A 0.8 kg payload is screwed to the flat top of a drone's body, a plastic shell only 1 mm thick with a 196 mm round opening. The shell needs backing from inside, with six M3 threads on a 220 mm circle, evenly spaced with the first 30° from straight ahead. From the opening's centre, a bulkhead crosses 102 to 105 mm aft and comes up to 2.2 mm below the shell's inner face. Gusts load the payload to 4 g, and it comes off for service. Forty aircraft are built a year.

At 4 g the payload pulls with 0.8 × 9.81 × 4 = 31 N, about 5 N a screw. The difficulty is the thin shell, which would flex and can't hold a thread.

A printed PA12 ring, bonded under it, spreads the load. It is 2 mm thick, the most that passes over the bulkhead with 0.1 mm of glue on each face, and reaches from the opening's edge at 98 mm radius out to 118 mm.

Two millimetres is too little for an insert, so six bosses, 9 mm across, reach 7.5 mm down from its top face. Each has a 4 mm hole, 6 mm deep, for a 5 mm insert. The rear bosses sit just ahead of the bulkhead.

A rib 1.5 mm thick and 10 mm deep runs round the opening and gives the flat ring its stiffness. Printing makes ring, rib and bosses in one piece.

CAD program (build123d, mm):

```python
"""Deck ring."""

import math
from build123d import *

OPENING_R, DECK_SCREW_R, RING = 98, 110, 2
INSERT_D, INSERT_LENGTH = 4, 5  # M3 heat-set inserts
DOWN = (Align.CENTER, Align.CENTER, Align.MAX)
CUT = Mode.SUBTRACT


def sin(degrees):
    return math.sin(math.radians(degrees))


def cos(degrees):
    return math.cos(math.radians(degrees))


def circle_of(radius, count, start=0):
    return [(radius * cos(start + 360 * k / count), radius * sin(start + 360 * k / count)) for k in range(count)]


DECK_HOLES = circle_of(DECK_SCREW_R, 6, 30)

with BuildPart() as ring:
    with BuildSketch():
        Circle(DECK_SCREW_R + 8)
        Circle(OPENING_R, mode=CUT)
    extrude(amount=-RING)
    with BuildSketch():  # rib
        Circle(OPENING_R + 1.5)
        Circle(OPENING_R, mode=CUT)
    extrude(amount=-10)
    with Locations(*DECK_HOLES):
        Cylinder(4.5, INSERT_LENGTH + 2.5, align=DOWN)
        Cylinder(INSERT_D / 2, INSERT_LENGTH + 1, align=DOWN, mode=CUT)

result = ring.part
```
